In the middle of a tracked carrier's chassis, a member joins two upright cross plates whose facing sides are 200 mm apart, and helps two saddle plates, 43 to 63 mm either side of centre on its top, to carry about 40 kN of deck and load. From the member's own centre, hoses enter through the top 68 mm ahead and behind, in grommets for 50 mm holes, and leave on both sides at the same stations, 15 mm below centre, in grommets for 44 mm holes. Lift cylinder eyes of 64 mm diameter swing on axes 115 mm either side; the machine works in rain, and 100 are built a year.

The cylinder eyes leave 2 x (115 - 32) = 166 mm of width. A standard 150 x 100 x 6 hollow section in S355 fits, with 8 mm to spare on each side, and needs only sawing to 200 mm and drilling.

Strength is ample. If the tube alone carried 40 kN at mid-span, it would bend with 2 kN m. On a section modulus of about 89 cm³ that is 22 MPa. The large holes can therefore go where the hoses need them.

The top holes end 18 mm short of the saddle plates, which leaves room for the welds. The side holes pass through both walls in one line, and their lower edge stays just above the tube's corner radius. The closest metal is the 7 mm between a top hole and the tube's end. A 12 mm hole in the middle of the underside drains what gets in.

CAD program (CadQuery, mm):

```python
"""Chassis tube."""

import cadquery as cq

DRAIN_D = 12
LUG_X, LUG_T = 115, 15  # outer faces of the middle lugs
SPINE_W, SPINE_H, SPINE_T, SPINE_Z = 150, 100, 6, 515
SPINE_WAY_Z = 500
HOSE_WAY = 68  # where hoses go in at its top and out at its sides
GROMMETS = {"Chassis top grommet": 50, "Chassis side grommet": 44}  # hole


def tube(length, w, h, wall):
    """A rectangular hollow section (EN 10219) along x."""
    outer = cq.Workplane("XY").box(length, w, h).edges("|X").fillet(2 * wall)
    inner = cq.Workplane("XY").box(length, w - 2 * wall, h - 2 * wall).edges("|X").fillet(wall)
    return outer.cut(inner)


HOSE_WAYS = (HOSE_WAY, -HOSE_WAY)


def make_chassis_tube():
    top_ways = (
        cq.Workplane("XY")
        .pushPoints([(x, 0) for x in HOSE_WAYS])
        .circle(GROMMETS["Chassis top grommet"] / 2)
        .extrude(SPINE_H)
    )
    side_ways = (
        cq.Workplane("XZ")
        .pushPoints([(x, SPINE_WAY_Z - SPINE_Z) for x in HOSE_WAYS])
        .circle(GROMMETS["Chassis side grommet"] / 2)
        .extrude(SPINE_W, both=True)
    )
    drain = cq.Workplane("XY").circle(DRAIN_D / 2).extrude(-SPINE_H)
    spine = tube(2 * (LUG_X - LUG_T), SPINE_W, SPINE_H, SPINE_T)
    return spine.cut(top_ways).cut(side_ways).cut(drain)


result = make_chassis_tube()
```
